This is the load-bearing underside of a benchtop centrifuge's lid: it links hinges to lock, and closes a 254 mm burst guard centred 168 mm ahead of the hinge axis, where it carries a sight port with a 30 mm flange. Measured ahead of that axis and from the lid's middle, its flat part fits a shell opening from 16 to 354 mm and ±159.5 mm (front corners of 27 mm radius; notches 53 mm wide and 3.5 mm high through the rear wall at ±80), with 4.2 mm screws at 33 and 153 (±140), 288 (±146) and 323 (±50), and two welded 15 x 3 mm strikers at 323 (±123); it turns on 6 mm pins centred at ±80, in 64 mm gaps between sprung nylon washers, round 56.5 mm sleeves, 10.4 mm below its underside. It opens 80°, to stop faces 11 mm ahead of the pins, and withstands 250 N upward at its locked front edge (357 mm) or 50 N backward there when open; surfaces are wiped with ethanol, and 1,500 are needed a year.

Hinge, lock and guard loads all meet here, so one sheet takes them: 3 mm S235, laser cut, bent and powder coated. At 1,500 a year a press tool isn't needed.

The pull puts 250 x 357 / 323 = 276 N on the strikers. Over the 246 mm between them, the front 100 mm of plate sees 276 x 246 / 4 / (100 x 3² / 6) = 113 MPa, about half of yield.

The hinge ears are bent down from the same sheet, 64 mm over their outsides and 58 mm between. Each pair hangs on a 51 mm tongue, which ends just short of the bends. The backward push gives 25 x 348 / (51 x 3² / 6) = 114 MPa there. Heels on the ears lie flat against the stop faces at 80°.

Inside the guard's circle the only opening is an 18 mm sight hole, which leaves a ledge under the port. The sums above leave out a rotor burst, and nothing yet shows that plate, strikers and hinges hold one: a burst test in the whole machine must do so before any is sold. The striker slots have 0.2 mm of play. Powder coat, at 0.06 to 0.1 mm a face, would take up most of it, so the strikers are welded in first and masked.

The model, in build123d:

```python
"""Lid plate, in the centrifuge's coordinates: x = 0 is the lid's middle, y runs to the rear and z up; the hinge axis lies at y = 403, z = 265.6."""

from build123d import *

UP = (Align.CENTER, Align.CENTER, Align.MIN)
SIDES = (-1, 1)
HALF = 162.5
BACK = 390
SHEET = 2
WALL = 3
LID_Z, LID_FRONT, LID_CORNER = 276, 46, 30
ARMOUR = 3  # steel plate under the shell
PORT_BORE = 22
LID_SCREWS = [(s * x, y) for s in SIDES for x, y in ((50, 80), (146, 115), (140, 250), (140, 370))]
HINGE_X = 80
PIN_Y = 403
PIN_Z = 265.6
PIN_HOLE = 6.3
OPEN = 80
TAIL_W = 64
TONGUE_W = 51
EAR_R = 8.5
LOCK_Y = 80
HOOK_X = 123
STRIKER_W = 15
STRIKER_T = 3
STRIKERS = [(s * HOOK_X, LOCK_Y) for s in SIDES]
AXIS_Y = 235
CENTRE = Pos(0, AXIS_Y)


def bent(t, *points):
    """Section of a sheet t thick along points in its middle; the inside radius of each bend is t."""
    with BuildSketch() as section:
        with BuildLine():
            FilletPolyline(*points, radius=1.5 * t)
        trace(line_width=t)
    return section.sketch


def lid_outline(inset):
    with BuildSketch() as outline:
        with Locations((0, (LID_FRONT + BACK) / 2)):
            Rectangle(2 * (HALF - inset), BACK - LID_FRONT - 2 * inset)
        fillet(outline.vertices().group_by(Axis.Y)[0], LID_CORNER - inset)
        fillet(outline.vertices().group_by(Axis.Y)[-1], 6 - inset)
    return outline.sketch


reach, x = PIN_Y - BACK - SHEET, (TAIL_W - ARMOUR) / 2
with BuildPart() as tail:  # a hinge's moving half; its heels meet the stop faces with the lid open
    with BuildSketch(Plane.XZ):
        add(bent(ARMOUR, (-x, -20), (-x, LID_Z - PIN_Z + ARMOUR / 2), (x, LID_Z - PIN_Z + ARMOUR / 2), (x, -20)))
    extrude(amount=20, both=True)
    with BuildSketch(Plane.YZ):
        heel = [Vector(-reach, -down).rotate(Axis.Z, OPEN) for down in (4, 12)]
        Polygon((-EAR_R, 15), (-EAR_R, -4), *heel, (heel[1].X, 15), align=None)
        Circle(PIN_HOLE / 2, mode=Mode.SUBTRACT)
    extrude(amount=TAIL_W, both=True, mode=Mode.INTERSECT)
    with Locations((0, -EAR_R - 5, LID_Z - PIN_Z)):
        Box(TONGUE_W, 10, ARMOUR, align=UP)
with BuildPart() as plate:
    with BuildSketch(Plane.XY.offset(LID_Z)):
        add(lid_outline(WALL + 0.7))
        with Locations(CENTRE):
            Circle(PORT_BORE / 2 - 2, mode=Mode.SUBTRACT)
        with Locations(*LID_SCREWS):
            Circle(2.5, mode=Mode.SUBTRACT)
        with Locations(*STRIKERS):
            Rectangle(STRIKER_W + 0.2, STRIKER_T + 0.2, mode=Mode.SUBTRACT)
    extrude(amount=ARMOUR)
    with Locations(*[(s * HINGE_X, PIN_Y, PIN_Z) for s in SIDES]):
        add(tail.part)

result = plate.part
```
